When a transformer's core is hoisted, each lifting eye pulls on one flange of a steel channel while a tie rod, in line with it, pulls the other flange the opposite way. A rib is needed beside them to tie the two flanges together.
- Channel: 5 mm steel, flanges 60 mm apart inside and 40 mm deep from the web's inner face. The inside folds have a 5 mm radius.
- Eye and rod stand 22 mm out from the web's inner face. The rib's nearer face is 18 mm along the channel from their axis.
- The worst sling pulls 1,014 N at 30° from upright, so 1,014 x cos 30° = 878 N parts the flanges.
- Keep within the flanges' edges.
- It has to drop into folded channels whose size varies slightly.
- The same piece fits either end of a channel.
- Four a transformer, two at eyes, two at feet; 4,800 a year.

Eye and rod both pull well out from the web, which would bend the flanges apart. A flat plate across the channel carries that pull straight from one flange to the other.

The gusset is 5 mm S235 steel, as thick as the channel, so both heat alike at the weld. It is laser-cut, tumbled to take off the burrs, MIG-welded to web and flanges, and painted with the channel.

It is 59 mm high in a 60 mm gap, and the 1 mm of play lets it drop in when the folds vary. At 40 mm deep it ends flush with the flanges. The two corners at the web are cut off by 6 mm, because square ones would foul the 5 mm folds and hold the plate off the web.

Over the 34 mm left along each flange, the direct stress is 878 / (34 x 5) = 5 MPa. The pull's axis lies 18 + 2.5 = 20.5 mm from the middle of the plate's thickness, so it bends the plate too. If the plate took all of that bending, without help from the web or the rest of the flanges, it would add 878 x 20.5 / (34 x 5² / 6) = 127 MPa. The total of 132 MPa is still below S235's yield of 235 MPa. The outline is symmetrical, so one piece fits at either end.

The part in CadQuery (millimetres):

```python
"""Clamp gusset. Outer face on x = 0, root on y = 0."""

import cadquery as cq

FRAME_T = 5
CLAMP_H = 70
CLAMP_FLANGE = 45
GUSSET_PLAY, GUSSET_SNIPE = 1, 6  # between the flanges; clear of their folds


def gusset_outline():
    """Fills a clamp's section outward from the web."""
    top = (CLAMP_H - GUSSET_PLAY) / 2 - FRAME_T
    half = [(0, top - GUSSET_SNIPE), (GUSSET_SNIPE, top), (CLAMP_FLANGE - FRAME_T, top)]
    return [(y, -z) for y, z in half] + half[::-1]


gusset = cq.Workplane("YZ").polyline(gusset_outline()).close().extrude(FRAME_T)

result = gusset
```
